The rear eye of a robot's counterbalance cylinder swings on a pin that sticks out of one side of an iron column and takes up to 54 kN across its axis. From the face of the column's boss, a 45 mm bore runs 80 mm inward; outward, the middle of the eye's bearing, 45 mm in the bore and 28 mm wide, must lie 24 mm away, followed by a loose spacer ring 10 mm thick. A round plate with two screw holes, 22 mm apart, closes the free end and keeps the eye on. The pin isn't taken out again in service, and 1,500 are made a year.

Held at one end only, the pin is sized by bending at the boss's face: 54,000 N × 24 mm = 1.3 kN m, which gives 32 × 1.3 × 10⁶ / (π × 45³) = 145 MPa. Tempered 42CrMo4 bears that with a wide margin and needs no later hardening. The pin is turned from bar and ground on both seats.

The shank measures 45.06 mm and is pressed 74 mm deep, short of the bore's end. A 55 mm collar, 10 mm thick, stops it at the boss's face and puts the bearing's middle at 10 + 14 = 24 mm.

Beyond the collar the journal is ground to f6, 44.959 to 44.975 mm, and modelled at the middle, 44.967 mm. The bearing has to slide on by hand, but its bore may be up to 0.012 mm under 45 mm, so on a journal of 45.00 mm it can stick. f6 leaves at least 0.013 mm of play. The journal is 38.3 mm long, against 38 mm for bearing and spacer. The end plate therefore tightens on the pin itself and leaves 0.3 mm of end play. Two M8 threads in the end take its screws.

The model, in build123d:

```python
"""Pivot pin. Its axis is z, which points outward; the face of the column's boss lies at z = 244."""

import math
from collections import namedtuple
from build123d import *

Facing = namedtuple("Facing", "way level d at rough over", defaults=((0, 0), 0, 5))
Spigot = namedtuple("Spigot", "way level d depth outer at", defaults=((0, 0),))
Groove = namedtuple("Groove", "way level d width at through")  # cut from inside a bore of the diameter through
Pocket = namedtuple("Pocket", "way level size at over radius", defaults=(5, 11))
Drilled = namedtuple("Drilled", "way level points d depth blind lead", defaults=(False, 0))
Reamed = namedtuple("Reamed", "way level points d depth blind", defaults=(False,))
Tapped = namedtuple("Tapped", "way level points d depth pitch", defaults=(0,))
Seats = namedtuple("Seats", "way level points d over")
Mouths = namedtuple("Mouths", "way level points d")  # the chamfers on holes that lie open to the hand
Turned = namedtuple("Turned", "start outside inside tapers", defaults=((), ()))


def polar(radius, angle, centre=(0, 0)):
    return (centre[0] + radius * math.cos(math.radians(angle)), centre[1] + radius * math.sin(math.radians(angle)))


DRAFT = 1.5
LEAD = 0.5
TIGHT = 0.02
PITCH = {3: 0.5, 4: 0.7, 5: 0.8, 6: 1, 8: 1.25, 10: 1.5, 12: 1.75, 16: 2, 20: 2.5, 24: 3}
RING_RADIUS = 244
PIVOT_FACE = -RING_RADIUS
EYE_BEARING = (45, 85, 28)
BALANCE_PLANE = -268
KEEPER_HOLES = (-36, -11, 11, 36)
EYE_COLLAR, EYE_SPACER = 55, 10
JOURNAL_PLAY = 0.033  # the middle of f6, so that the bearing slides on by hand
PIVOT_SHOULDER = -BALANCE_PLANE - EYE_BEARING[2] / 2
PIVOT_END = PIVOT_SHOULDER + EYE_BEARING[2] + EYE_SPACER + 0.3
PIVOT_PIN = Turned(170, ((EYE_BEARING[0] + 3 * TIGHT, -PIVOT_FACE), (EYE_COLLAR, PIVOT_SHOULDER), (EYE_BEARING[0] - JOURNAL_PLAY, PIVOT_END)))
PIN_SCREWS = [(u, 0) for u in KEEPER_HOLES[1:3]]
PIVOT_PIN_CUTS = [Tapped("+Z", PIVOT_END, PIN_SCREWS, 8, 14)]
SKETCH_PLANE = {"X": Plane.YZ, "Y": Plane.XZ, "Z": Plane.XY}


def point(axis, level, at=(0, 0)):
    k = "XYZ".index(axis)
    return Vector(*at[:k], level, *at[k:2])


def spot(way, level, at=(0, 0)):
    """The plane at a level, whose normal points that way."""
    return Plane(point(way[1], level, at), x_dir=(0, 1, 0) if way[1] == "X" else (1, 0, 0), z_dir=point(way[1], int(way[0] + "1")))


def around(circles):
    """A sketch that runs anticlockwise round circles (u, v, radius) on their common tangents; a negative radius is a hollow."""
    runs = []
    for (u0, v0, r0), (u1, v1, r1) in zip(circles, [*circles[1:], circles[0]]):
        out = math.degrees(math.atan2(v1 - v0, u1 - u0) - math.acos((r0 - r1) / math.hypot(u1 - u0, v1 - v0)))
        runs.append((polar(r0, out, (u0, v0)), polar(r1, out, (u1, v1)), polar(1, out + 90)))
    with BuildSketch() as sketch:
        with BuildLine():
            for (start, end, way), (onward, _, _) in zip(runs, [*runs[1:], runs[0]]):
                Line(start, end)
                if math.dist(end, onward) > 1e-6:
                    TangentArc(end, onward, tangent=way)
        make_face()
    return sketch.sketch


def outline(corners):
    """A sketch through corners (u, v), or (u, v, radius) where they are rounded."""
    if sum(a[0] * b[1] - a[1] * b[0] for a, b in zip(corners, [*corners[1:], corners[0]])) < 0:
        corners = corners[::-1]
    circles = []
    for before, (u, v, *radius), after in zip([corners[-1], *corners], corners, [*corners[1:], corners[0]]):
        into = math.atan2(v - before[1], u - before[0])
        turn = math.remainder(math.atan2(after[1] - v, after[0] - u) - into, math.tau)
        r = math.copysign(sum(radius), turn)
        if abs(turn) > 1e-9:
            circles.append((*polar(r / math.cos(turn / 2), math.degrees(into + turn / 2) + 90, (u, v)), r))
    return around(circles)


def laid(axis, level, sketch):
    return Pos(point(axis, level)) * (SKETCH_PLANE[axis] * (outline(sketch) if isinstance(sketch, (list, tuple)) else sketch))


def pad(axis, start, end, sketch, taper=DRAFT, edge=0):
    """A sketch extruded along an axis, drafted from its start and rounded at its end."""
    way = point(axis, math.copysign(1, end - start))
    with BuildPart() as part:
        extrude(laid(axis, start, sketch), abs(end - start), dir=way)
        if taper:
            draft(part.faces().filter_by(lambda f: abs(f.normal_at().dot(way)) < 0.5), Plane(point(axis, start), z_dir=way), taper)
        if edge:
            fillet(part.faces().sort_by(Axis((0, 0, 0), way))[-1].edges(), edge)
    return part.part


def spun(axis, profile, at=(0, 0)):
    """A profile of corners (radius, level) revolved about an axis."""
    with BuildPart() as part:
        revolve(Plane.XZ * outline(profile), Axis.Z)
    return spot("+" + axis, 0, at) * part.part


def cutter(cut):
    """The room that one machined feature leaves, about its own origin."""
    if isinstance(cut, Pocket):
        (w, h), r = cut.size, cut.radius
        with BuildSketch() as sketch:
            SlotOverall(max(w, h), 2 * r, rotation=90 * (h > w)) if 2 * r == min(w, h) else RectangleRounded(w, h, r)
        return pad("Z", 0, cut.over, sketch.sketch, 0)
    r = cut.d / 2
    if isinstance(cut, (Facing, Seats)):
        wall = [(r, cut.over), (r, 0)]
    elif isinstance(cut, Mouths):
        wall = [(r + LEAD, 0), (r - LEAD, -2 * LEAD)]
    elif isinstance(cut, Groove):
        wall = [(r, 0), (r, -cut.width)]
    elif isinstance(cut, Spigot):
        return spun("Z", [(r - 1, 0), (r, -1), (r, -cut.depth), (cut.outer / 2, -cut.depth), (cut.outer / 2, 0)])
    elif isinstance(cut, Tapped):
        pitch = cut.pitch or PITCH[cut.d]
        wall = [(r, 0), (r, -cut.depth), (r - pitch / 2, -cut.depth), (r - pitch / 2, -cut.depth - 2 * pitch)]
    elif lead := LEAD if isinstance(cut, Reamed) else cut.lead:
        wall = [(r + lead, 0), (r, -lead), (r, -cut.depth)]
    else:
        wall = [(r, 0), (r, -cut.depth)]
    return spun("Z", [(0, wall[0][1]), *wall, (0, wall[-1][1] - 0.6 * r * (isinstance(cut, (Drilled, Reamed)) and cut.blind))])


def machine(cuts):
    """Takes the faces and seats, then each kind of hole, off the piece that is being built."""
    for cut in cuts:
        if hasattr(cut, "at"):
            add(spot(cut.way, cut.level, cut.at) * cutter(cut), mode=Mode.SUBTRACT)
    for kind in (Seats, Drilled, Reamed, Tapped, Mouths):
        if holes := [spot(cut.way, cut.level, at) * hole for cut in cuts if isinstance(cut, kind) for hole in [cutter(cut)] for at in cut.points]:
            add(holes, mode=Mode.SUBTRACT)


def stepped(start, steps, side, chamfer=LEAD):
    """The corners (radius, z) along the outside (side 1) or the inside (-1) of a turned piece, with its edges chamfered."""
    corners, radii = [], [-side * math.inf, *(d / 2 for d, _ in steps), -side * math.inf]
    for k, (d, end) in enumerate(steps):
        r = d / 2
        first, last = (chamfer * (r > 6 and side * (r - other) > 1.5 * chamfer) for other in (radii[k], radii[k + 2]))
        corners += [(r - side * first, start), (r, start + first)][not first:] + [(r, end - last), (r - side * last, end)][not last:]
        start = end
    return corners


def turned(shape):
    inside = shape.inside or ((0, shape.outside[-1][1]),)
    return spun("Z", stepped(shape.start, shape.outside, 1) + stepped(shape.start, inside, -1)[::-1])


with BuildPart() as part:
    add(turned(PIVOT_PIN))
    machine(PIVOT_PIN_CUTS)

result = part.part
```
